A prosthetic thumb swings by hand on an upright post, and you design the post; 40 a year, indoor use. Datum: the wrist face, z up along the post.

The foot stands on a sleeve's floor at z 7. Up to z 10 the sleeve has three flats, 2.32 mm off the axis and joined by corners of 1.65 mm radius, then a 6.03 mm bore to z 16.5. On top a cap has a socket from z 54.5 to 59, again with three flats, 2.12 mm off the axis, and corners of 1.3 mm radius. Both sets face 90, 210 and 330°. An M3 screw runs down the middle and draws all this together.

The thumb turns 68° on a 6.04 mm bush at z 32.5 to 38.5 and a steel plate with a 5.03 mm bore at z 51.5 to 54.5. It can be pushed down, and the post must stop it after 1.9 mm. Bending reaches 3.9 N m at the sleeve's mouth, torque 1.6 N m.

Bending decides the section. A 6 mm tube with a 3.2 mm bore for the screw has a modulus of 19.5 mm³, so 3.9 N m gives 200 MPa. Hard-drawn phosphor bronze bears that, and it runs well against the bush and the steel plate.

The tube therefore keeps its full 6 mm from the sleeve's mouth up past the bush. Only the top is turned down to 5 mm, to pass the plate. That neck starts at z 49.6, 1.9 mm below the plate's underside, so its shoulder ends the push without another part.

Three milled flats at each end key the tube to sleeve and cap, so torque doesn't rely on the screw's friction. They lie 2.3 mm off the axis at the foot and 2.1 mm at the top, 0.02 mm inside their sockets. The foot's corners are rounded to 1.65 mm as well, since the plain 6 mm round between the flats would foul the sleeve's corners by 0.15 mm. Each set runs 0.3 mm past its socket, so the tube seats on its end. The overall length is 52 mm.

CAD program (build123d, mm):

```python
"""Swivel tube. It is drawn with its foot at z = 0, which is 7 mm above the wrist face; TUBE_Z, CARRIER_Z and NECK_Z count from the wrist face."""

import math
from build123d import *

LEAD_IN = 0.3
TUBE_D, TUBE_BORE, TUBE_Z, NECK_D = 6, 3.2, (7, 59), 5  # plain and full wherever it is bent; only the neck in the lock plate is thinner
CAP_KEY, FOOT_KEY, KEY_PLAY, FOOT_KEY_L = (2.1, 1.3), (2.3, 1.65), 0.02, 3  # three flats at each end: their distance from the axis, and the socket's corner
CARRIER_Z = (32.5, 54.5)
LOCK_PINS = (90, 210, 330)
SWIVEL_LIFT = 1.9
LOCK_PLATE_T = 3
NECK_Z = CARRIER_Z[1] - LOCK_PLATE_T - SWIVEL_LIFT  # its shoulder ends the push
KEY_L = TUBE_Z[1] - CARRIER_Z[1]
DOWN = (Align.CENTER, Align.CENTER, Align.MAX)


def polar(r, angle, at=(0, 0)):
    return at[0] + r * math.cos(math.radians(angle)), at[1] + r * math.sin(math.radians(angle))


def outline(plane, *corners, radius=0):
    with BuildSketch(plane) as flat:
        with BuildLine():
            Polyline(*corners, close=True)
        make_face()
        if radius:
            fillet(flat.vertices(), radius)
    return flat.sketch


def half_section(*corners):
    """The (radius, z) profile of a turned piece."""
    return outline(Plane.XZ, *corners)


def key_socket(plane, flat, corner):
    """A triangle with round corners, its flats facing the angles in LOCK_PINS. It has a socket's play, which the tube's foot takes off again."""
    return outline(plane, *(polar(2 * (flat + KEY_PLAY), at + 180) for at in LOCK_PINS), radius=corner)


r, neck, bore, length, shoulder = TUBE_D / 2, NECK_D / 2, TUBE_BORE / 2, TUBE_Z[1] - TUBE_Z[0], NECK_Z - TUBE_Z[0]
with BuildPart() as tube:
    revolve(half_section((bore, 0), (r - LEAD_IN, 0), (r, LEAD_IN), (r, shoulder - 0.15), (r - 0.15, shoulder), (neck, shoulder), (neck, length - 0.2), (neck - 0.2, length), (bore, length)), Axis.Z)
    with Locations((0, 0, length)):
        with PolarLocations(CAP_KEY[0] + 1, len(LOCK_PINS), LOCK_PINS[0]):
            Box(2, NECK_D, KEY_L + 0.3, align=DOWN, mode=Mode.SUBTRACT)
    with BuildSketch():
        Circle(TUBE_D)
        add(key_socket(Plane.XY, FOOT_KEY[0] - KEY_PLAY, FOOT_KEY[1]), mode=Mode.SUBTRACT)
    extrude(amount=FOOT_KEY_L + 0.3, mode=Mode.SUBTRACT)

result = tube.part
```
